This is the left side of a machine's electrical cabinet, 600 mm high and 280 mm deep. Floor, back and roof are one folded sheet, whose edges the side covers. A 1.5 mm door frame lies across the front.

Positions are depth from the front, then height from the floor of the cabinet:

- a flanged conduit gland at 85 and 97, needing a 44 mm opening and two M5 screws 38 mm to either side, level with it;
- two M22 cable glands at 420 height, 155 and 200 deep, with 27 mm hexagons;
- a 22 mm emergency stop, which someone standing at the front must reach at once. Its 40 mm head stands 29 mm out. The cabinet's floor is 228 mm above the ground.

A conveyor post stands 120 mm outside this side. It reaches from 20 mm in front of the cabinet to 80 mm deep, and from 272 mm height to above the roof.

The side carries no load beyond these fittings. Glass dust must stay out. 60 a year.

The wall only closes the box and holds light fittings, so it is a flat 1.5 mm DC01 blank, laser cut, welded round its edge and powder coated. The folded shell stiffens it on three sides and the door frame on the fourth, so it needs no flanges.

It starts 1.5 mm behind the front, where the frame's sheet lies, and runs the full 600 mm height to cover the shell's edges.

The stop button has no hole in this side. Near the front edge it would face the conveyor post, with only 120 - 29 = 91 mm between head and post: the post would hide it from the side, and a hand would have to be threaded into the slot instead of striking the button. Further back it would lie behind the post for someone at the front. So the button goes in the front of the left door, about 750 mm above the ground, where it can be struck at once. The door's designer is asked for its hole, 22.3 mm wide, 520 mm up and 90 mm in from this side. The button's lead then crosses the door's hinge and needs slack for the swing.

The two M22 holes are 22.3 mm. At 45 mm spacing, the glands' hexagons, 31 mm over their corners, leave 14 mm between them for a spanner. The conduit has its 44 mm opening and two 5.5 mm holes.

The model, in build123d:

```python
"""Left wall."""

import math
from collections import namedtuple
from build123d import *

Tube = namedtuple("Tube", "w h wall length corner", defaults=(2,))  # corner: the outside radius, in walls
Flat = namedtuple("Flat", "w h length")
Z = Vector(0, 0, 1)
CUT = Mode.SUBTRACT
CLEAR = {4: 4.5, 5: 5.5, 6: 6.6, 8: 9, 10: 11, 12: 13.5, 16: 17.5}
FRAME_INSIDE = 725
CROSS_TUBE, CROSS_YS = Tube(60, 100, 5, 2 * FRAME_INSIDE), (1055, 1670)
CABINET_H = 600
CABINET_D = 280
SHEET_T = 1.5
CABINET_Z = 228
HANGER = Flat(60, 10, 520)
CABINET_Y = -CROSS_YS[1] - CROSS_TUBE.w / 2 - HANGER.h - CABINET_D
PANEL_HOLE = 22.3
CONDUIT_HOLE = 44
CONDUIT_CABINET = (-1905, 325)
GLAND_SCREW = 38
MAINS_AT = (200, 420)
CONTROL_AT = (155, 420)


def polar(centre, radius, degrees):
    return (centre[0] + radius * math.cos(math.radians(degrees)), centre[1] + radius * math.sin(math.radians(degrees)))


def bolt_circle(radius, count, first=0, centre=(0, 0)):
    return [polar(centre, radius, first + 360 * k / count) for k in range(count)]


def heading(a, b):
    return math.degrees(math.atan2(b[1] - a[1], b[0] - a[0]))


def outline(nodes):
    """The face inside a band drawn anticlockwise round corners (x, y) and circles (x, y, r); r < 0 is a hollow."""
    nodes = [(*n, 0)[:3] for n in nodes]
    runs = []
    for a, b in zip(nodes, nodes[1:] + nodes[:1]):
        way = heading(a, b) + math.degrees(math.asin((a[2] - b[2]) / math.dist(a[:2], b[:2])))
        runs.append((polar(a, a[2], way - 90), polar(b, b[2], way - 90), polar((0, 0), 1, way), b[2]))
    edges = []
    for (start, end, way, radius), after in zip(runs, runs[1:] + runs[:1]):
        edges.append(Edge.make_line(start, end))
        if radius:
            edges.append(Edge.make_tangent_arc(end, way, after[0]))
    return Face(Wire(edges))


def rectangle(x0, x1, y0, y1, r=3):
    return outline([(x0 + r, y0 + r, r), (x1 - r, y0 + r, r), (x1 - r, y1 - r, r), (x0 + r, y1 - r, r)])


def plate(face, thickness, *holes):
    """A profile from z = 0 up, with holes given as (diameter, centres)."""
    with BuildSketch() as profile:
        add(face)
        for d, centres in holes:
            with Locations(*centres):
                Circle(d / 2, mode=CUT)
    extrude(profile.sketch, thickness, dir=Z)


def cabinet_side(*holes):
    gland = (CONDUIT_CABINET[0] - CABINET_Y, CONDUIT_CABINET[1] - CABINET_Z)
    with BuildPart() as piece:
        plate(rectangle(SHEET_T, CABINET_D, 0, CABINET_H, 1), SHEET_T, (CONDUIT_HOLE, [gland]), (CLEAR[5], bolt_circle(GLAND_SCREW, 2, 0, gland)), *holes)
    return piece.part


# The emergency stop is to go in the left door, as the conveyor post stands before this side
result = cabinet_side((PANEL_HOLE, [MAINS_AT, CONTROL_AT]))
```
